Hand covering for the steel levers of a two-handed riveter.
- It goes on the last 110 mm of a straight square tube, 16 mm across with 3 mm corner radii, painted, with an open end.
- When the tool is closed, the tube's centreline is 41.5 mm off the tool's axis where the covering begins, and runs outward to the rear by 4 degrees. The other lever mirrors it.
- Closed, at least 45 mm must stay free between the two coverings for gloved fingers, and the pair may be no more than 150 mm wide.
- The hand pushes with up to 300 N, often oily, and pulls the levers apart again after each rivet. The covering must neither turn nor creep off.
- The tube's end must not cut through it.
- Two per tool, 20,000 a year.

Oily hands call for something soft that clings to the tube, so this is TPE, injection moulded on a long core.

The socket is 15.4 mm square, 0.6 mm under the tube, and its square shape stops it turning. The first 6 mm flare by 7 degrees to lead the tube in. A 2.5 mm vent in the closed end lets the air out as it is pushed home.

Outside it is about 116 mm long on its centreline and 21 to 25 mm thick over most of its length. The inner edge waves in and out for the fingers, and six grooves on each face, 0.8 mm deep, give the thumb a hold. About 2 mm of rubber remains at the thinnest places, over the tube's corners, and 6 mm or so beyond its end.

The inner edge comes at most 15.5 mm in from the centreline. That leaves 54 mm between the pair, and they measure 131 mm over the outside.

The part in FreeCAD (millimetres):

```python
"""Grip."""

import math

import FreeCAD as App
import Part
from FreeCAD import Vector

ARM_W = 16
ARM_CORNER = 3
ARM_REAR = 165.5
GRIP_START, GRIP_SLANT = 55.5, 10
GRIP_SQUEEZE, GRIP_LEAD, GRIP_VENT = 0.6, (6, 7), 2.5  # lead-in: length, degrees
GRIP_ROWS = [  # along, inner edge, outer edge, thickness
    (0, -12, 13, 22), (3, -14, 15, 24), (9.5, -15.5, 17, 25), (17, -13.5, 15.5, 24), (24, -11.5, 13.5, 23), (31, -11.5, 12.5, 23),
    (39.5, -13.5, 12.5, 23), (50, -11, 13.5, 23), (60, -14, 15, 23), (70.5, -11, 14, 23), (81, -14, 13, 23), (91.5, -11, 14.5, 23),
    (101, -13, 17, 24), (107, -12.5, 17, 24), (112.5, -9.5, 14.5, 21.5), (116, -6, 10, 15)]
GROOVE_FIRST, GROOVE_PITCH, GROOVES, GROOVE_R, GROOVE_DEPTH = 19, 3.5, 6, 1.1, 0.8


def rounded_rect(width, height, radius, place):
    x, y = width / 2, height / 2
    cx, cy = x - radius, y - radius
    up = Vector(0, 0, 1)
    wire = Part.Wire([
        Part.makeLine(Vector(x, -cy, 0), Vector(x, cy, 0)),
        Part.makeCircle(radius, Vector(cx, cy, 0), up, 0, 90),
        Part.makeLine(Vector(cx, y, 0), Vector(-cx, y, 0)),
        Part.makeCircle(radius, Vector(-cx, cy, 0), up, 90, 180),
        Part.makeLine(Vector(-x, cy, 0), Vector(-x, -cy, 0)),
        Part.makeCircle(radius, Vector(-cx, -cy, 0), up, 180, 270),
        Part.makeLine(Vector(-cx, -y, 0), Vector(cx, -y, 0)),
        Part.makeCircle(radius, Vector(cx, -cy, 0), up, 270, 360),
    ])
    wire.Placement = place
    return wire


def grip_outside():
    slant = math.radians(GRIP_SLANT)
    along = Vector(math.cos(slant), math.sin(slant), 0)
    across = Vector(-math.sin(slant), math.cos(slant), 0)
    turn = App.Rotation(across, Vector(0, 0, 1), along, "ZXY")

    sections = []
    for x, inner, outer, thickness in GRIP_ROWS:
        place = App.Placement(Vector(x, 0, 0) + across * ((inner + outer) / 2), turn)
        sections.append(rounded_rect(outer - inner, thickness, 0.42 * thickness, place))
    body = Part.makeLoft(sections, True, False, False, 8)

    z = GRIP_ROWS[4][3] / 2 + GROOVE_R - GROOVE_DEPTH
    grooves = []
    for k in range(GROOVES):  # thumb grooves on both faces
        x = GROOVE_FIRST + k * GROOVE_PITCH
        for side in (z, -z):
            grooves.append(Part.makeCylinder(GROOVE_R, 40, Vector(x, 0, side) - across * 20, across))
    return body.cut(grooves)


def grip_socket(reach=4):
    """A flared mouth leads the tube in, and a vent in the end lets the air out."""
    width = ARM_W - GRIP_SQUEEZE
    corner = ARM_CORNER - GRIP_SQUEEZE / 2
    flare = (GRIP_LEAD[0] + reach) * math.tan(math.radians(GRIP_LEAD[1]))
    turn = App.Rotation(Vector(0, 1, 0), Vector(0, 0, 1), Vector(1, 0, 0), "ZXY")

    section = rounded_rect(width, width, corner, App.Placement(Vector(GRIP_LEAD[0], 0, 0), turn))
    tube = Part.Face(section).extrude(Vector(ARM_REAR - GRIP_START - GRIP_LEAD[0], 0, 0))
    mouth = rounded_rect(width + 2 * flare, width + 2 * flare, corner + flare, App.Placement(Vector(-reach, 0, 0), turn))
    lead_in = Part.makeLoft([section, mouth], True)
    vent = Part.makeCylinder(GRIP_VENT / 2, 10, Vector(ARM_REAR - GRIP_START, 0, 0), Vector(1, 0, 0))
    return tube.fuse([lead_in, vent])


result = grip_outside().cut(grip_socket())
Part.show(result)
```
